A turret punch press has a closed frame. Two upright plates, 550 mm apart, stand round the ram and carry its force as a ring. Design one plate. Heights are from the floor, lengths from the ram's axis.

- Load: the ram parts head and bed with 307 kN, shared equally by the two plates.
- Opening: from 1590 mm on the turret's side to 2330 mm on the carriage's side. The bed's surface lies at 675 mm and the turret's upper mounting face at 1490 mm. On the carriage's side a beam passes through, up to 1274 mm high.
- Under the ram, between 380 and 510 mm, a slug chute 120 mm wide leaves through one plate. Oil and air lines enter through the other.
- Cross plates and column webs join the two plates. Thin covers close the top and one end.
- On the turret's side, the chute's plate carries on its outer face a partition 1630 mm from the ram (three M6 screws, at 560, 1080 and 1600 mm), an air unit at 1920 mm and a greaser at 1760 mm (both 1200 mm high), and air valves at 1760 mm (1440 mm high). Each plate carries a door interlock on its outer face, at 464 mm and 1550 mm high. Each of these units but the partition has two M5 screws, 100 mm apart.
- A plate closes the port round the oil and air lines. Its two M6 screws are 160 mm apart, 445 mm high.
- The machine may be 2500 mm high.
- Number: 80 a year.

Each plate takes half of 307 kN, so I treat its head as a beam on two columns: 153.5 x 1.59 x 2.33 / 3.92 = 145 kN m. Over the ram the plate is 50 mm thick and 710 mm deep, which gives 145e6 / (50 x 710² / 6) = 35 MPa.

The bed is 660 mm deep, but the port for the chute weakens it. There the stress is 145e6 x 354 / 1.11e9 = 46 MPa. Such low stresses keep the frame stiff.

Past the ram the opening's upper edge slopes down to 1330 mm. That still clears the beam by more than 50 mm and deepens the head to 870 mm.

Both plates are cut alike. The port lets slugs out on one side and takes the service lines on the other. It is 124 mm wide, which leaves 2 mm on each side of the chute. A flame-cut edge can be a millimetre out, so through a port of 120 mm, no wider than the chute, the chute might not go.

The plates differ only in the tapped holes of their outer faces: the chute's plate has eleven, the other plate four. With the holes for either side on each plate, some would lie in the inner faces, where they serve nothing and a drilling machine can't reach them between the welded plates. The carriage's end has five holes for its covers; the turret's end has no cover and so none of these. The program draws the chute's plate, or the other one if FAR_PLATE is set to True.

I flame-cut it from S355, which welds well and needs no pattern at 80 a year. Holes are drilled and tapped after welding and stress relief, so distortion doesn't shift them.

The part in FreeCAD (millimetres):

```python
"""Side plate, drawn as the near one, which the chute leaves through; the oil and air lines enter through the far one.

x runs from the frame's middle toward the carriage's side, and the ram's axis lies at x = -370. z is the height from the floor.
"""

import math
import FreeCAD as App
import Part
from FreeCAD import Vector

UP = Vector(0, 0, 1)
RIGHT = Vector(1, 0, 0)
NEAR = Vector(0, -1, 0)
FAR = Vector(0, 1, 0)
SIDES = (-1, 1)
FAR_PLATE = False  # True draws the far plate, in the near one's place
SHEET = 2  # thickness of the covers and the partition
FRAME_X, FRAME_Y, FRAME_Z, CROWN_R, SIDE_PLATE = 2450, 325, (15, 2200), 250, 50
INNER_Y = FRAME_Y - SIDE_PLATE
WINDOW_X, WINDOW_R, BED_Z, THROAT_Z, THROAT_X = 1960, 400, 675, 1330, 15
HEAD_Z, HEAD_X = 1490, -300
PLATE_HOLES = ((95, 1505, 290), (45, 1260, 110), (50, 1275, 1600), (10, 1960, 165), (8, -710, 2050))  # diameter, x, z
END_COVERS, END_COVER_Y = ((130, 1245), (1535, 1950)), FRAME_Y - SIDE_PLATE / 2
TOP_COVER_X = FRAME_X - CROWN_R
CROWN_SCREWS = (6, 84)
CHUTE_W = 120
PORT_W = CHUTE_W + 4  # a flame-cut edge can be 1 out
CHUTE_PORT = (380, 510)
SERVICE_T = 5
RAM_X = -370
HOOD_SEAM_X = -1094
PARTITION_X = -2020
PITCH = {5: 0.8, 6: 1}


def bolts(d, length, way, points):
    return d, length, [(p, way) for p in points]


def row(count, pitch, middle=0):
    return [middle + pitch * (k - (count - 1) / 2) for k in range(count)]


END_COVER_BOLTS = [
    bolts(6, 12, RIGHT, [Vector(FRAME_X + SHEET, -END_COVER_Y, z) for z in row(n, (z1 - z0 - 30) / (n - 1), (z0 + z1) / 2)])
    for (z0, z1), n in zip(END_COVERS, (3, 2))
]
CROWN_BOLTS = (6, 12, [])
for s in SIDES:
    for a in CROWN_SCREWS:
        way = Vector(s * math.sin(math.radians(a)), 0, math.cos(math.radians(a)))
        centre = Vector(s * TOP_COVER_X, -END_COVER_Y, FRAME_Z[1] - CROWN_R)
        CROWN_BOLTS[2].append((centre + way * (CROWN_R + SHEET), way))
TOP_COVER_BOLTS = bolts(6, 12, UP, [Vector(s * x, -END_COVER_Y, FRAME_Z[1] + SHEET) for s in SIDES for x in row(3, 1050, TOP_COVER_X / 2)])
SERVICE_BOLTS = bolts(6, 12, FAR, [Vector(x, -INNER_Y + SERVICE_T, sum(CHUTE_PORT) / 2) for x in row(2, CHUTE_W + 40, RAM_X)])
PARTITION_BOLTS = bolts(6, 12, NEAR, [Vector(PARTITION_X + 20, -FRAME_Y - SHEET, z) for z in row(3, 520, 1080)])
INTERLOCK = (HOOD_SEAM_X + 260, HEAD_Z + 60)
AIR_UNIT, GREASER, AIR_VALVES = (-2290, 1200), (-2130, 1200), (-2130, 1440)
UNIT_BOLTS = bolts(5, 16, NEAR, [Vector(u, -FRAME_Y - 5, z) for x, z in (INTERLOCK, AIR_UNIT, GREASER, AIR_VALVES) for u in row(2, 100, x)])  # the foot plate of interlock, air unit, greaser and valves
FAR_INTERLOCK_BOLTS = bolts(5, 16, FAR, [Vector(u, -INNER_Y + 5, INTERLOCK[1]) for u in row(2, 100, INTERLOCK[0])])


def outline(points, y):
    """A polygon in (x, z); a third number rounds that corner."""
    corners = [Vector(q[0], y, q[1]) for q in points]
    bends = []
    for k, q in enumerate(points):
        p = corners[k]
        if len(q) < 3:
            bends.append((p,))
            continue
        r = q[2]
        a = (corners[k - 1] - p).normalize()
        b = (corners[(k + 1) % len(corners)] - p).normalize()
        half = a.getAngle(b) / 2
        reach = r / math.tan(half)
        middle = p + (a + b).normalize() * (r / math.sin(half) - r)
        bends.append((p + a * reach, middle, p + b * reach))
    edges = []
    for k, bend in enumerate(bends):
        edges.append(Part.LineSegment(bends[k - 1][-1], bend[0]).toShape())
        if len(bend) == 3:
            edges.append(Part.Arc(*bend).toShape())
    return Part.Face(Part.Wire(edges))


def prism(points, y):
    return outline(points, y[0]).extrude(Vector(0, y[1] - y[0], 0))


def tap(*groups):
    """Tapped holes, at least three pitches deeper than their screws reach."""
    return [
        Part.makeCylinder(d / 2, length + math.ceil(3.1 * PITCH[d]), point, way * -1)
        for d, length, places in groups
        for point, way in places
    ]


(low, top), y = FRAME_Z, (-FRAME_Y, -INNER_Y)
plate = prism([(-FRAME_X, low, 20), (FRAME_X, low, 20), (FRAME_X, top, CROWN_R), (-FRAME_X, top, CROWN_R)], y)
cuts = [
    prism([(-WINDOW_X, BED_Z, 60), (WINDOW_X, BED_Z, 60), (WINDOW_X, THROAT_Z, WINDOW_R), (THROAT_X, THROAT_Z), (HEAD_X, HEAD_Z, 100), (-WINDOW_X, HEAD_Z, 60)], y),
    Part.makeBox(PORT_W, SIDE_PLATE, CHUTE_PORT[1] - CHUTE_PORT[0], Vector(RAM_X - PORT_W / 2, -FRAME_Y, CHUTE_PORT[0])),
]
for d, x, z in PLATE_HOLES:
    cuts.append(Part.makeCylinder(d / 2, SIDE_PLATE, Vector(x, -FRAME_Y, z), FAR))
cuts += tap(*END_COVER_BOLTS, CROWN_BOLTS, TOP_COVER_BOLTS)
cuts += tap(FAR_INTERLOCK_BOLTS, SERVICE_BOLTS) if FAR_PLATE else tap(UNIT_BOLTS, PARTITION_BOLTS)  # in the outer face

result = plate.cut(cuts)
Part.show(result)
```
